On a laser cutter's crossbeam, a stepper motor drives an upright spindle through a short closed belt. This part holds the motor beside the spindle. Datum: spindle axis, on top of the bearing block; x right, y rearward, z up.

- Block top: x = ±23, y = -17 to 33, with M4 threads at (±18, 14) and (±18, -12.5).
- A 22 mm bearing lies flush in the block, and its outer ring must be kept in. Its inner ring, 13.8 mm across, turns with the 10 mm spindle, which passes up through it.
- NEMA 23 motor, 0.75 kg, hanging below: 56.4 mm square, 38.1 mm pilot, M4 on a 47.14 mm square. Its axis is at (10, 69.1).
- The motor must move 6 mm toward the block to fit the belt, and 1.5 mm away to tighten it.
- The pulleys begin at z = 9.5, with the belt at z = 20.5. Belt pull is 94 N.
- 300 needed each year.

The job is a flat link between block and motor, so a laser-cut plate of 6061-T6 does it without bends or welds. The slots are finished on a mill, because the motor must slide straight.

At 5 mm thick, with 2.2 mm button heads on top, it stays under the pulleys at 9.5 mm. The belt pulls about 18 mm above the plate's middle: 94 N x 18 mm = 1.7 N m. Across the pilot slot, where 21 mm of width remains, that bends it to about 19 MPa, before the belt's pretension.

The pilot runs in a slot 38.3 mm wide with 7.5 mm of travel, which guides the motor. Four parallel slots, 4.5 mm wide, take its screws. The plate itself stays fast on the block, so tightening the belt never disturbs the spindle.

The spindle hole is 19 mm. It clears the 13.8 mm inner ring but overlaps the 22 mm bearing, and so keeps the bearing in.

The part in FreeCAD (millimetres):

```python
"""X motor plate. The plate stays fast on the drive block; the motor slides under it to take the belt and to tighten it."""

import math
import FreeCAD as App
import Part
from FreeCAD import Vector

CLEAR = {3: 3.4, 4: 4.5, 5: 5.5, 6: 6.6}
LEAD_IN = 0.5
PITCH = 3
MOTOR_TEETH = 20
X_TEETH = 40
X_LOOP = 77
MOTOR_IN, MOTOR_OUT = 6, 1.5  # a motor slides in until its belt passes over the pinion's flange, and out to tighten it
MOTOR_SQUARE = 47.14
MOTOR_PILOT = 38.1
BLOCK_L = 46
FORK_H = 50
AXIS_H = 33
SEAT_EYE = 19
X_PLATE_T = 5
X_MOTOR_OFF = 10


def pitch_radius(teeth):
    return teeth * PITCH / (2 * math.pi)


def centre_distance(loop, large, small):
    """Between two pulleys under a closed belt."""
    step, free = pitch_radius(large) - pitch_radius(small), loop * PITCH - (large + small) * PITCH / 2
    distance = free / 2
    for _ in range(20):
        slant = math.asin(step / distance)
        distance = (free - 2 * slant * step) / (2 * math.cos(slant))
    return distance


def pair(span):
    return (-span / 2, span / 2)


X_CENTRES = centre_distance(X_LOOP, X_TEETH, MOTOR_TEETH)
X_MOTOR_BACK = math.sqrt(X_CENTRES**2 - X_MOTOR_OFF**2)


def outline(corners, thickness):
    """A plate through corners; a third value rounds that corner."""
    points = [Vector(c[0], c[1], 0) for c in corners]
    solid = Part.Face(Part.makePolygon(points + points[:1])).extrude(Vector(0, 0, thickness))
    for x, y, radius in (c for c in corners if len(c) == 3):
        middle = Vector(x, y, thickness / 2)
        solid = solid.makeFillet(radius, [e for e in solid.Edges if e.CenterOfMass.distanceToPoint(middle) < 0.001])
    return solid


def slots(centres, travel, width):
    """Through the plate, along its y."""
    r, t = width / 2, travel / 2
    solids = []
    for x, y in centres:
        a, b = Vector(x + r, y - t, 0), Vector(x + r, y + t, 0)
        c, d = Vector(x - r, y + t, 0), Vector(x - r, y - t, 0)
        wire = Part.Wire([
            Part.LineSegment(a, b).toShape(),
            Part.Arc(b, Vector(x, y + t + r, 0), c).toShape(),
            Part.LineSegment(c, d).toShape(),
            Part.Arc(d, Vector(x, y - t - r, 0), a).toShape(),
        ])
        solids.append(Part.Face(wire).extrude(Vector(0, 0, X_PLATE_T)))
    return solids


def motor_slots(places):
    """The middles of the slots in which a motor slides, and their travel."""
    return [(x, y + (MOTOR_OUT - MOTOR_IN) / 2) for x, y in places], MOTOR_IN + MOTOR_OUT


BLOCK_CORNERS = [(u, h) for u in pair(BLOCK_L - 10) for h in (19, 45.5)]
X_PLATE_OUTLINE = [(-BLOCK_L / 2, AXIS_H - FORK_H - 1), (BLOCK_L / 2, AXIS_H - FORK_H - 1), (25, 27, 8), (X_MOTOR_OFF + 28.5, 36),
                   (X_MOTOR_OFF + 28.5, 99), (X_MOTOR_OFF - 28.5, 99), (-BLOCK_L / 2, AXIS_H)]
X_PLATE_PILOT, PILOT_SLOT_W = (X_MOTOR_OFF, X_MOTOR_BACK), MOTOR_PILOT + 0.2  # NEMA 23; the slot guides the motor's pilot
X_MOTOR_SCREWS = [(X_MOTOR_OFF + x, X_MOTOR_BACK + y) for x in pair(MOTOR_SQUARE) for y in pair(MOTOR_SQUARE)]  # clear of belt and pulleys
X_PLATE_SCREWS = [(u, AXIS_H - h) for u, h in BLOCK_CORNERS]

plate = outline(X_PLATE_OUTLINE, X_PLATE_T)

# the pilot's slot, with a lead-in on the motor's side
centres, travel = motor_slots([X_PLATE_PILOT])
plate = plate.cut(slots(centres, travel, PILOT_SLOT_W)[0])
middle = Vector(centres[0][0], centres[0][1], 0)
rim = [e for e in plate.Edges
       if abs(e.CenterOfMass.z) < 0.001 and e.CenterOfMass.distanceToPoint(middle) < PILOT_SLOT_W / 2 + 1]
plate = plate.makeChamfer(LEAD_IN, rim)

holes = slots(*motor_slots(X_MOTOR_SCREWS), CLEAR[4])
holes += [Part.makeCylinder(CLEAR[4] / 2, X_PLATE_T + 1, Vector(x, y, -0.5)) for x, y in X_PLATE_SCREWS]
holes.append(Part.makeCylinder(SEAT_EYE / 2, X_PLATE_T + 1, Vector(0, 0, -0.5)))
plate = plate.cut(holes)

result = plate
Part.show(result)
```
